- Job: couple the tip of a robot finger to its fixed knuckle, so that the tip curls as the finger bends.
- Datum: lower pin, 2 mm in diameter, fixed in the knuckle. The upper pin, also 2 mm, is fixed in the fingertip at y −0.4, z 30 with the finger straight (y toward the finger's back).
- The fingertip's slot is 4.9 mm wide.
- A toothed wheel of 6.9 mm radius turns about a point at y −3.3, z −8.3. Its last tooth is cut down to 6.45 mm and passes under the link's shank as the finger closes.
- Between the pins, a spring's leg passes beside the link, its inner face 2.0 mm from the link's middle plane.
- Pull: up to 275 N. The link swings on both pins at each closing.
- Greased joints, dry rooms, no sealing.
- Yearly need: 900.

The link is a tension bar with two bearing eyes. It works in the open and rubs on hard pins, so it is 304 stainless, milled, with no coating to wear off.

The eyes are 4.7 mm wide, which leaves 0.1 mm on each side in the fingertip's slot and spreads the pull over the pins: 275 / (2 × 4.7) = 29 MPa. Holes of 2.03 mm give 0.03 mm of running play.

Between the eyes the shank narrows to 3.7 mm, so the spring's leg passes with 0.15 mm to spare. At its thinnest, near the lower eye, it is about 2.1 mm deep, and its middle lies 0.5 mm off the line between the pins. The pull gives 275 / (2.1 × 3.7) = 35 MPa, and the bending adds 275 × 0.5 / (3.7 × 2.1² / 6) = 51 MPa. Together, 86 MPa is low for this steel, which yields at about 210 MPa.

The wheel limits the lower eye. Its centre is 8.93 mm from the pin, so an eye of 1.9 mm radius clears the 6.9 mm rim by 0.13 mm. With the finger closed to 80°, the shank lies over the shortened tooth and clears it by 0.35 mm; at the knuckle's stop, about 2° further, 0.2 mm is left. The upper eye has more room and gets 2.3 mm. Hollow curves lead from both eyes into the shank.

The part in build123d (millimetres):

```python
"""Finger link."""

import math
from build123d import *

RUN = 0.03
PIN = 2
FIRST_L = 29.3
MIDDLE_Y = 6.5
LINK_FOOT = (3.3, 8.3)                  # lower pin, y and z from the pin on which the finger and its wheel turn
LINK_HEAD = (-3.6, 9)                   # upper pin, y and z from the pin on which the fingertip turns
LINK_W, LINK_SHANK_W, LINK_FOOT_R, LINK_HEAD_R = 4.7, 3.7, 1.9, 2.3


def contour(plane, circles):
    """A face inside a belt that runs anticlockwise round circles (u, v, r); r < 0 is a hollow, no r a sharp corner."""
    circles = [(Vector(c[0], c[1]), c[2] if len(c) > 2 else 0) for c in circles]
    runs = []
    for (a, ra), (b, rb) in zip(circles, circles[1:] + circles[:1]):
        way = (b - a).normalized().rotate(Axis.Z, -math.degrees(math.asin((rb - ra) / (b - a).length)))
        out = Vector(way.Y, -way.X)
        runs.append((a + out * ra, b + out * rb, way))
    with BuildSketch(plane) as sketch:
        with BuildLine():
            for (start, end, way), (following, _, _) in zip(runs, runs[1:] + runs[:1]):
                Line(start, end)
                if (following - end).length > 1e-6:
                    TangentArc(end, following, tangent=way)
        make_face()
    return sketch.sketch


def outline(plane, corners):
    """A face inside corners (u, v), each rounded if it has a radius as its third number."""
    points = [Vector(c[0], c[1]) for c in corners]
    if sum(p.cross(q).Z for p, q in zip(points, points[1:] + points[:1])) < 0:
        return outline(plane, corners[::-1])
    circles = []
    for k, corner in enumerate(corners):
        radius = corner[2] if len(corner) > 2 else 0
        back, on = (points[k - 1] - points[k]).normalized(), (points[(k + 1) % len(points)] - points[k]).normalized()
        centre = points[k] + (back + on) * (radius / abs(back.cross(on).Z)) if radius else points[k]
        circles.append((centre.X, centre.Y, math.copysign(radius, on.cross(back).Z)))
    return contour(plane, circles)


def rectangle(plane, u0, u1, v0, v1, radius=0):
    return outline(plane, [(u0, v0, radius), (u1, v0, radius), (u1, v1, radius), (u0, v1, radius)])


def disc(plane, diameter, *places):
    with BuildSketch(plane) as sketch:
        with Locations(*(places or [(0, 0)])):
            Circle(diameter / 2)
    return sketch.sketch


def side(x=0):
    """The plane across x, with u = y and v = z."""
    return Plane.YZ.offset(x)


def link_head(length):
    """The link's upper pin, from its lower one."""
    return MIDDLE_Y + LINK_HEAD[0] - LINK_FOOT[0], length + LINK_HEAD[1] - LINK_FOOT[1]


length = FIRST_L

y, z = link_head(length)
with BuildPart() as link:
    extrude(contour(side(), [(0, 0, LINK_FOOT_R), (3.1, 3.4, -1.6), (y + 2.8, z - 3.6, -1.6), (y, z, LINK_HEAD_R), (y - 2.7, z - 3.4, -1.6), (-2.2, 3, -1.6)]), LINK_W / 2, both=True)
    for way in (1, -1):
        extrude(rectangle(side(way * LINK_SHANK_W / 2), -5, 5, LINK_FOOT_R, z - LINK_HEAD_R), LINK_W, dir=(way, 0, 0), mode=Mode.SUBTRACT)
    extrude(disc(side(), PIN + RUN, (0, 0), (y, z)), LINK_W, both=True, mode=Mode.SUBTRACT)

result = link.part
```
